Design the cover for a disposable laboratory dish. It keeps falling dust out, lets air in all round, and is looked through. 

Requirements:
- The dish is 88 mm outside at the rim, with an R0.5 outer edge. The rim's flat runs from radius 43.3 to 43.5 mm.
- The cover goes on up to 1.5 mm off centre and must stay supported wherever it slides.
- It is at most 92.5 mm outside, 1 to 3 mm wider inside than the dish, and reaches no more than 7 mm below the rim, to clear grippers.
- Another dish stands on top, on a ring 0.6 mm high, 85.2 mm outside at its root, with 15 degree flanks and two opposite gaps. It brings 10 N and must not slide off or cling wet.
- A 70 mm circle stays free of marks.
- 4 to 55 °C; irradiated at 10 kGy.
- Under 8.5 g; 50 million a year at minimum cost.

Air all round means the cover must not lie flat on the rim. Four lugs, 0.3 mm high, hold it off. They reach 3 mm in from the skirt, so they still cover the rim's flat when the cover slides its full 1.0 mm. At 10 N they bear 9.3 MPa, about a quarter of what polystyrene takes.

I mould it in clear medical polystyrene, 0.8 mm thick, for about 7 g. The skirt is 92 mm outside, drafted 2 degrees, and ends 6.5 mm below the rim. Its inner edge is R0.5, which with the dish's own radius guides it on from 1.5 mm off centre.

The ring on top is 85.8 mm inside at its root, giving the next dish 0.46 mm a side. At 0.4 mm high it stays 0.2 mm below that dish's floor, so air gets in and breaks the suction. 

A full bead inside the skirt, 0.05 mm high, keeps the piece on the mould's core.

The part in CadQuery (millimetres):

```python
"""Lid. Built top down, standing on its ring."""

from math import asin, cos, radians, sin, tan
import cadquery as cq

LID_D, LID_H = 92, 8  # outside at the skirt's edge, height with the ring
DRAFT, CORNER_R = 2, 0.6
WALL, INSIDE_R = 0.8, 0.4
LEAD_IN_R, EDGE_R = 0.5, 0.1
LID_RING_D = 87
RING_W, RING_GAP = 1.2, 11.5
LID_RING_H = 0.4
RING_FLANK, RING_R = 15, 0.15
MARK_D, MARK_INSET = 1.8, 1.4
MARK_DEPTH, MARK_DRAFT = 0.1, 45
BEAD_DROP = 2.3
BEAD_R, BEAD_H = 1.5, 0.05
LUGS, LUG_START = 4, 45
LUG_L, LUG_W, LUG_H, LUG_DRAFT = 3, 1.6, 0.3, 15
LUG_CORNER_R, LUG_ROOT_R = 0.3, 0.15
CEILING_Z = LID_RING_H + WALL


def inner_r(d, h, z):
    """Radius inside the wall of a cup, z above its ring's crest."""
    return d / 2 - WALL - (h - z) * tan(radians(DRAFT))


def ring_outline(ring_d, width, z):
    """Outline of one arc of the stacking ring, with round ends."""
    half_gap = asin((RING_GAP + RING_W) / ring_d)
    outer, inner = (ring_d + width) / 2, (ring_d - width) / 2
    outer_x, outer_y = outer * cos(half_gap), outer * sin(half_gap)
    inner_x, inner_y = inner * cos(half_gap), inner * sin(half_gap)
    return (
        cq.Workplane("XY", origin=(0, 0, z))
        .moveTo(outer_x, outer_y)
        .threePointArc((0, outer), (-outer_x, outer_y))
        .tangentArcPoint((-inner_x, inner_y), relative=False)
        .threePointArc((0, inner), (inner_x, inner_y))
        .tangentArcPoint((outer_x, outer_y), relative=False)
        .close()
        .val()
    )


def cup(d, h, ring_d, ring_h, outer_edge_r, inner_edge_r):
    """A drafted cup that stands on its stacking ring, the gate mark toward +X."""
    floor_z = ring_h + WALL
    corner = (inner_r(d, h, ring_h) + WALL, ring_h)
    inside = (inner_r(d, h, floor_z), floor_z)
    rim, mouth = (d / 2, h), (d / 2 - WALL, h)

    # Floor and wall
    profile = cq.Sketch().polygon(
        [(0, ring_h), corner, rim, mouth, inside, (0, floor_z), (0, ring_h)]
    )
    for point, radius in ((corner, CORNER_R), (inside, INSIDE_R), (rim, outer_edge_r), (mouth, inner_edge_r)):
        nearest = cq.selectors.NearestToPointSelector((*point, 0))
        profile = profile.reset().vertices(nearest).fillet(radius)
    part = cq.Workplane("XZ").placeSketch(profile.reset()).revolve(360, (0, 0, 0), (0, 1, 0))

    # Stacking ring, in two arcs
    crest_w = RING_W - 2 * ring_h * tan(radians(RING_FLANK))
    arc = cq.Workplane(
        obj=cq.Solid.makeLoft(
            [ring_outline(ring_d, RING_W, ring_h), ring_outline(ring_d, crest_w, 0)], True
        )
    )
    part = part.union(arc).union(arc.rotate((0, 0, 0), (0, 0, 1), 180))
    part = (
        part.edges()
        .filter(
            lambda e: not e.IsClosed()
            and abs(e.startPoint().z - e.endPoint().z) < 1e-4
            and e.startPoint().z < ring_h + 0.01
        )
        .fillet(RING_R)
    )

    # Gate mark
    mark = (
        cq.Workplane("XY", origin=(ring_d / 2 - MARK_INSET, 0, ring_h))
        .circle(MARK_D / 2)
        .extrude(MARK_DEPTH, taper=MARK_DRAFT)
    )
    return part.cut(mark)


def bead(d, h, arc):
    """The low bead inside a cup's wall, over an arc."""
    z = h - BEAD_DROP
    crest = inner_r(d, h, z) - BEAD_H
    root = crest + BEAD_R * (1 - cos(radians(30)))  # chord as long as the radius, inside the wall
    return (
        cq.Workplane("XZ")
        .moveTo(root, z - BEAD_R / 2)
        .threePointArc((crest, z), (root, z + BEAD_R / 2))
        .close()
        .revolve(arc, (0, 0, 0), (0, 1, 0))
    )


lid = cup(LID_D, LID_H, LID_RING_D, LID_RING_H, EDGE_R, LEAD_IN_R)
lid = lid.union(bead(LID_D, LID_H, 360))

# Vent lugs, rooted in the skirt
lug_outline = cq.Sketch().rect(LUG_L + WALL / 2, LUG_W).reset().vertices().fillet(LUG_CORNER_R).reset()
lug = cq.Workplane("XY").placeSketch(lug_outline).extrude(LUG_H, taper=LUG_DRAFT).val()
lugs = (
    cq.Workplane("XY", origin=(0, 0, CEILING_Z))
    .polarArray(inner_r(LID_D, LID_H, CEILING_Z) + (WALL / 2 - LUG_L) / 2, LUG_START, 360, LUGS)
    .eachpoint(lambda loc: lug.moved(loc), True)
)
lid = lid.union(lugs)
lid = (
    lid.faces(cq.selectors.NearestToPointSelector((0, 0, CEILING_Z)))
    .edges()
    .filter(lambda edge: edge.Length() < LUG_L)
    .fillet(LUG_ROOT_R)
)

result = lid
```
